- Upright of a delivery robot's cabinet. It carries a door drive and an outer shell.
- Datum: its inner face; y from the robot's centre, z from mid height. Floor and roof at z ±347.
- Cross panels at y −135 and 226, with 22 mm returns inside; two liner shelves between, which fall 1° toward +y, with M4 threads at y −45, z −318.3 and 61.7, and at y 75, z −320.3 and 59.7.
- Outside: a door rail, 12 × 680, at y 150, with M3 holes at 25 pitch; a door jamb at y 177; end switches at y 95.5, z ±335; an acetal rack guide at y 128.
- Inside: a gearmotor, shaft at y 100, z 0, M4 threads at y 67 and 109, z ±14. An 18 mm hub passes through.
- Shell: four studs, neck 5, head 9, at y −105 and 75, z −166 and 194. It lifts off upward by 8.
- Loads: 83 N from the door; 250 N fore and aft, 350 above the floor.
- 2,000 a year.

So many things sit on this wall that one flat sheet, with every hole cut in the same laser run, keeps them true to each other. It is 5052 aluminium, 2 mm thick, with only two bends: a foot at each end, turned outward so that a driver reaches the screws.

- **Feet:** 285 long, with screws at y −105, 15 and 130. The sway of 250 × 350 = 87.5 N m over 235 mm gives about 370 N at an end screw; with the screws close together it would be far more.
- **Rail:** five clinch nuts, spread over 550 mm.
- **Drive:** a 20 hole passes the 18 hub, among four holes for the gearmotor.
- **Shell:** four keyholes. The 11 mm hole takes the stud's head, and the slot below holds its neck, so the shell comes off without tools once the top and the front shell are removed.
- **Two windows** of 150 × 190 save 0.3 kg where nothing is fixed.

CAD program (FreeCAD, mm):

```python
"""Right frame side."""

import math

import FreeCAD as App
import Part
from FreeCAD import Vector

X = Vector(1, 0, 0)
Z = Vector(0, 0, 1)
SIDES = (-1, 1)
wall = 3
draft = 1
shrink_play = 0.8  # a side, where a large moulding meets sheet metal
band_top = 275
shell_top = 995
sheet = 2
floor_z, floor_t, roof_z = 270, 4, 968
frame_x, frame_foot = 160, 24
frame_z = floor_z + floor_t
frame_mid = (frame_z + roof_z) / 2
frame_h = roof_z - frame_z
bulkhead_y = -135
fascia_y = 226
foot_screw_x, foot_screw_y = 174, (-105, 15, 130)  # the last holds the foot down near a post that carries the floor
frame_screw_z = (320, frame_mid, 922)
frame_window = (150, 190)
hanger_y, hanger_z, hanger_neck, hanger_head, hanger_drop = (-105, 75), 180, (5, 2.5), (9, 2.5), 8
jamb_screw_y = 190
jamb_screw_z = (-300, 0, 300)
bay_floor_z = (315, 695)
mouth_y = fascia_y + shrink_play
shelf_y = 15
shelf_screw_y = 60
rail_y = 150
rail_pitch = 25
rail_screw_holes = (-11, -6, 0, 6, 11)
module = 1
teeth = 24
pinion_y = 100
slip_hole_d = 20
pitch_r = module * teeth / 2
rack_back = 11
rack_y = pinion_y + pitch_r
guide_size, guide_pitch = (12, 10, 30), 18
gearbox_screw = ((9, -33), 14)
switch_y, switch_z, switch_holes = 95.5, 335, (-9, -1)
CLEAR = {3: 3.4, 4: 4.5, 6: 6.6}
CLINCH = {3: (4.2, 6.3, 1.5), 4: (5.4, 7.9, 2), 6: (8.7, 11, 4)}  # shank, body, height

# Places on the plate, as (y, z) from the middle of the frame
bulkhead_screws = [(bulkhead_y + 14, z - frame_mid) for z in frame_screw_z]
fascia_screws = [(fascia_y - 14, z - frame_mid) for z in frame_screw_z]
shelf_tilt = App.Rotation(X, -draft)
shelf_screws = []
for z in bay_floor_z:
    for e in SIDES:
        hole = shelf_tilt.multVec(Vector(0, shelf_y - mouth_y + e * shelf_screw_y, -14))
        shelf_screws.append((mouth_y + hole.y, z - wall - frame_mid + hole.z))
rail_screws = [(rail_y, k * rail_pitch) for k in rail_screw_holes]
motor_screws = [(pinion_y + y, e * gearbox_screw[1]) for y in gearbox_screw[0] for e in SIDES]
guide_y = rack_y + rack_back + 0.2 + guide_size[1] / 2
guide_screws = [(guide_y, e * guide_pitch / 2) for e in SIDES]
switch_screws = [(switch_y + y, e * switch_z) for e in SIDES for y in switch_holes]
hangers = [(y, (band_top + shell_top) / 2 + e * hanger_z - frame_mid) for y in hanger_y for e in SIDES]
jamb_screws = [(jamb_screw_y, z) for z in jamb_screw_z]


def rounded(w, h, r, at, x, t):
    """A plate across x with round corners, centred at (y, z)."""
    box = Part.makeBox(t, w, h, Vector(x, at[0] - w / 2, at[1] - h / 2))
    return box.makeFillet(r, [e for e in box.Edges if e.BoundBox.XLength > t / 2])


def flange(e, y, length, height, t):
    """A square flange at the top or bottom; the bend has the thickness as its inside radius."""
    def at(out, up):
        return Vector(up, y, e * (frame_h / 2 + out))

    def bend(r):
        return at(-2 * t + r * math.sqrt(0.5), 2 * t - r * math.sqrt(0.5))

    section = Part.Wire([
        Part.LineSegment(at(-2 * t - 1, 0), at(-2 * t, 0)).toShape(),
        Part.Arc(at(-2 * t, 0), bend(2 * t), at(0, 2 * t)).toShape(),
        Part.LineSegment(at(0, 2 * t), at(0, height)).toShape(),
        Part.LineSegment(at(0, height), at(-t, height)).toShape(),
        Part.LineSegment(at(-t, height), at(-t, 2 * t)).toShape(),
        Part.Arc(at(-t, 2 * t), bend(t), at(-2 * t, t)).toShape(),
        Part.LineSegment(at(-2 * t, t), at(-2 * t - 1, t)).toShape(),
        Part.LineSegment(at(-2 * t - 1, t), at(-2 * t - 1, 0)).toShape(),
    ])
    return Part.Face(section).extrude(Vector(0, length, 0))


def keyhole(y, z):
    """The cutter for a hanger: its head goes in at the top and its neck drops into the slot."""
    neck_r = hanger_neck[0] / 2 + 0.3
    head_r = hanger_head[0] / 2 + 1
    low = z + 0.3
    join = z + hanger_drop - math.sqrt(head_r ** 2 - neck_r ** 2)

    def at(dy, height):
        return Vector(-sheet, y + dy, height)

    outline = Part.Wire([
        Part.Arc(at(-neck_r, low), at(0, low - neck_r), at(neck_r, low)).toShape(),
        Part.LineSegment(at(neck_r, low), at(neck_r, join)).toShape(),
        Part.Arc(at(neck_r, join), at(0, z + hanger_drop + head_r), at(-neck_r, join)).toShape(),
        Part.LineSegment(at(-neck_r, join), at(-neck_r, low)).toShape(),
    ])
    return Part.Face(outline).extrude(X * (3 * sheet))


side = rounded(fascia_y - sheet - bulkhead_y, frame_h - 4 * sheet, 3, ((fascia_y - sheet + bulkhead_y) / 2, 0), 0, sheet)
flanges = [flange(e, bulkhead_y + 15, rail_y - bulkhead_y, frame_foot + sheet, sheet) for e in SIDES]
side = side.multiFuse(flanges).removeSplitter()

cutters = [rounded(*frame_window, 20, (-15, e * 185), -sheet, 3 * sheet) for e in SIDES]
cutters += [keyhole(y, z) for y, z in hangers]
for places, d in ((bulkhead_screws + fascia_screws + shelf_screws + motor_screws, CLEAR[4]),
                  (rail_screws + switch_screws + jamb_screws, CLINCH[3][0]),
                  (guide_screws, 3.6), ([(pinion_y, 0)], slip_hole_d)):
    for y, z in places:
        cutters.append(Part.makeCylinder(d / 2, 3 * sheet, Vector(-sheet, y, z), X))

# Foot and roof screws go through the flanges
for y in foot_screw_y:
    x = foot_screw_x - frame_x
    cutters.append(Part.makeCylinder(CLEAR[4] / 2, 3 * sheet, Vector(x, y, -frame_h / 2 - sheet), Z))
    cutters.append(Part.makeCylinder(CLINCH[4][0] / 2, 3 * sheet, Vector(x, y, frame_h / 2 - 2 * sheet), Z))

result = side.cut(cutters).removeSplitter()
Part.show(result)
```
